Lower rear cover of an indoor robot, 400 mm wide with 72 mm corner chamfers. Heights are from the floor, other distances from the middle of the rear face.

It reaches 240 forward, where the front cover meets it. The chassis plate's underside is at 90, with M4 threads from below at x = ±16, 16 forward, and x = ±184, 118 forward. Behind each side, an M4 nut waits at height 198, 218 forward. A scanner looks out above 213.

On the rear face sit a charging block, 120 x 36, centred at 165, with M4 screws 100 apart, and a taped-on rubber safety edge, 24 high, centred at 120, with a 3 mm lead. The block's two M6 studs, 50 apart, are live at 25 V; their 10 mm nuts tighten from inside.

The robot backs into things at 0.1 m/s with 83 kg, 0.4 J. Make 300 a year.

Five flat walls with four upright bends make the half octagon from one blank of 1.5 mm DC01 steel. Laser and press brake need no tooling of their own for this, and black powder finishes it.

The top edge stops at 213, under the scanner's view. At the bottom, three tabs fold 24 mm inward under the chassis plate, one 56 mm wide at the rear and one 40 mm wide on each side. The screws go up through them, out of sight. Screw holes are 5.5 mm for M4, because their positions add up across several bends.

The live studs get 20 mm holes. A 10 mm nut is 11.5 across its corners, so it sits on the block itself with 4 mm of air to the steel. Two 5.4 mm holes take pressed-in M4 nuts for the block, and an 8 mm hole lets the safety edge's lead through.

The part in build123d (millimetres):

```python
"""Rear skirt. z = 0 is the chassis plate's underside, 90 above the floor.
It is drawn as a front half, with its rear face at y = -240 and y running forward; HALF_TURN turns it to its place in the robot, whose rear is at y = 240."""

import math
from build123d import *

WIDTH, CHAMFER, CORNER_R = 400, 72, 6
DEPTH = 480
SEAM = 0.5  # between panels; the halves meet in the middle of each side
SHEET_T = 1.5
CHASSIS_Z = 90
SKIRT_TOP, DECK_Z, SHELL_Z = 213, 243, 275  # the lidar looks out between skirt and deck
BUMPER_Z = 120
TOP_Z = 928
CONTACT_Z = 165
CONTACT_PITCH = 50
CONTACT_SCREWS = 100
RING_Z = 674
PANEL_HOLE = 5.5  # M4 across bends
CLINCH = {4: (5.4, 7.9, 2), 5: (6.4, 8.7, 2), 6: (8.7, 11, 4)}  # shank, body, height
FRONT = -DEPTH / 2
REAR = DEPTH / 2
UP = (0, 0, 1)
DOWN = (0, 0, -1)
BACK = (0, 1, 0)
AHEAD = (0, -1, 0)
SIDES = (-1, 1)
HALF_TURN = Rot(0, 0, 180)


def on(point, normal=UP):
    """A place with z along the normal and x level."""
    normal = Vector(normal).normalized()
    across = Vector(1, 0, 0) if abs(normal.Z) > 0.999 else Vector(UP).cross(normal)
    return Plane(point, across, normal).location


def level(points, z, normal=UP):
    return [on((x, y, z), normal) for x, y in points]


def seen_from(frame, places):
    return [frame.inverse() * place for place in places]


def octagon(inset=0, width=WIDTH, depth=DEPTH, corner=CHAMFER):
    """The corners, anticlockwise from the front end of the left side."""
    x, y, c = width / 2 - inset, depth / 2 - inset, corner - inset * (2 - math.sqrt(2))
    return [(-x, c - y), (c - x, -y), (x - c, -y), (x, c - y), (x, y - c), (x - c, y), (c - x, y), (-x, y - c)]


def on_sides(ys, z, out=0):
    return [on((s * (WIDTH / 2 + out), y, z), (s, 0, 0)) for s in SIDES for y in ys]


def on_rear(x, z, out=0):
    return on((x, REAR + out, z), BACK)


CHASSIS, DECK, SHELL, SHOULDER, RING = (Pos(0, 0, z) for z in (CHASSIS_Z, DECK_Z, SHELL_Z, TOP_Z, RING_Z))
SKIRT_TAB, SKIRT_TAB_Y, SKIRT_PITCH = 24, -122, 32
SKIRT_TAPS = [(s * SKIRT_PITCH / 2, FRONT + 16) for s in SIDES] + [(s * (WIDTH / 2 - 16), SKIRT_TAB_Y) for s in SIDES]
SKIRT_UNDER = level(SKIRT_TAPS, CHASSIS_Z - SHEET_T, DOWN)
SKIRT_SIDE = on_sides([-22], SKIRT_TOP - 15)
BUMPER_LEAD = on((0, FRONT, BUMPER_Z), AHEAD)
CONTACTS = [on_rear(s * CONTACT_PITCH / 2, CONTACT_Z) for s in SIDES]
CONTACT_FIXING = [on_rear(s * CONTACT_SCREWS / 2, CONTACT_Z) for s in SIDES]


def folded(faces, bends, t, relief=0):
    """Sheet metal from its flat faces, drawn to their sharp corners on one skin. The first face runs anticlockwise seen from that skin.
    bends: (face, flange, inside radius). Faces that meet without a bend get a seam, and relief stops each bend short of it."""
    faces = [[Vector(p) for p in face] for face in faces]
    sides = lambda face: list(zip(face, face[1:] + face[:1]))
    normal = lambda face: sum((a.cross(b) for a, b in sides(face)), Vector()).normalized()

    def shared(i, j):
        for m, (a, b) in enumerate(sides(faces[i])):
            along = (b - a).normalized()
            for n, (c, d) in enumerate(sides(faces[j])):
                low, high = sorted((p - a).dot(along) for p in (c, d))
                if all((p - a).cross(along).length < 1e-3 for p in (c, d)) and min(high, (b - a).length) - max(low, 0) > 1:
                    return m, n, (d - c).dot(along) > 0

    for i, j, _ in bends:
        if shared(i, j)[2]:
            faces[j].reverse()
    normals, setback, radii = [normal(face) for face in faces], [[0] * len(face) for face in faces], {}
    for i in range(len(faces)):
        for j in range(i + 1, len(faces)):
            if edge := shared(i, j):
                a, b = sides(faces[i])[edge[0]]
                outside = normals[i].cross(normals[j]).dot(b - a) > 0
                r = next((r for *pair, r in bends if sorted(pair) == [i, j]), None)
                half = math.tan(math.radians(normals[i].get_angle(normals[j]) / 2))
                setback[i][edge[0]] = setback[j][edge[1]] = t * half + 0.15 if r is None else (r + t * outside) * half
                if r is not None:
                    radii[i, j] = edge, r + t if outside else -r
    flats = []
    for face, n, back in zip(faces, normals, setback):
        ways = [(b - a).normalized() for a, b in sides(face)]
        flats.append([p + (ways[k] * back[k - 1] - ways[k - 1] * back[k]) / ways[k - 1].cross(ways[k]).dot(n) for k, p in enumerate(face)])
    solids = [Solid.extrude(Face(Wire.make_polygon(flat)), n * -t) for flat, n in zip(flats, normals)]
    for (i, j), ((m, n, _), r) in radii.items():
        (a, b), inward = sides(flats[i])[m], normals[i] * -t
        along = (b - a).normalized()
        low, high = sorted((p - a).dot(along) for p in sides(flats[j])[n])
        a, b = a + along * (max(low, 0) + relief), a + along * (min(high, (b - a).length) - relief)
        root = Face(Wire.make_polygon([a, b, b + inward, a + inward]))
        solids.append(Solid.revolve(root, normals[i].get_angle(normals[j]), Axis(a - normals[i] * r, normals[i].cross(normals[j]))))
    return solids[0].fuse(*solids[1:]).clean()


def flange(p, q, z, reach, width=None):
    """The face of a flange in the middle of the edge p to q at height z."""
    p, q = Vector(*p, z), Vector(*q, z)
    half = (q - p).normalized() * width / 2 if width else (q - p) / 2
    a, b = (p + q) / 2 - half, (p + q) / 2 + half
    return [a, b, b + Vector(reach), a + Vector(reach)]


def front_half(lows, highs, corners=None, seam=SEAM):
    """The five walls of the front half of an octagon: side, chamfer, front, chamfer, side. lows: one a wall; highs: one a corner."""
    corners = corners or octagon()
    path = [(corners[0][0], -seam / 2), *corners[:4], (corners[3][0], -seam / 2)]
    walls = [[(*p, low), (*q, low), (*q, highs[k + 1]), (*p, highs[k])] for k, (p, q, low) in enumerate(zip(path, path[1:], lows))]
    return walls, [(k, k + 1, CORNER_R) for k in range(4)]


def drill(places, d, frame=Pos(), depth=6):
    """Holes at the places, which are given in the product, in the piece that stands at frame."""
    with Locations(*seen_from(frame, places)):
        Hole(d / 2, depth)


def skirt_blank():
    low, edge = -SHEET_T, SHEET_T
    walls, bends = front_half([low, edge, low, edge, low], [SKIRT_TOP - CHASSIS_Z] * 6)
    tabs = [flange(*octagon()[1:3], low, (0, SKIRT_TAB, 0), SKIRT_PITCH + SKIRT_TAB)]
    tabs += [flange((s * WIDTH / 2, SKIRT_TAB_Y - 20), (s * WIDTH / 2, SKIRT_TAB_Y + 20), low, (-s * SKIRT_TAB, 0, 0)) for s in SIDES]
    with BuildPart() as skirt:
        add(folded(walls + tabs, bends + [(2, 5, SHEET_T), (0, 6, SHEET_T), (4, 7, SHEET_T)], SHEET_T))
        drill(SKIRT_UNDER + SKIRT_SIDE, PANEL_HOLE, CHASSIS, 2)
        drill([BUMPER_LEAD], 8, CHASSIS)
    return skirt.part


with BuildPart() as skirt:
    add(skirt_blank())
    drill(CONTACTS, 20, CHASSIS * HALF_TURN)
    drill(CONTACT_FIXING, CLINCH[4][0], CHASSIS * HALF_TURN)

result = skirt.part
```
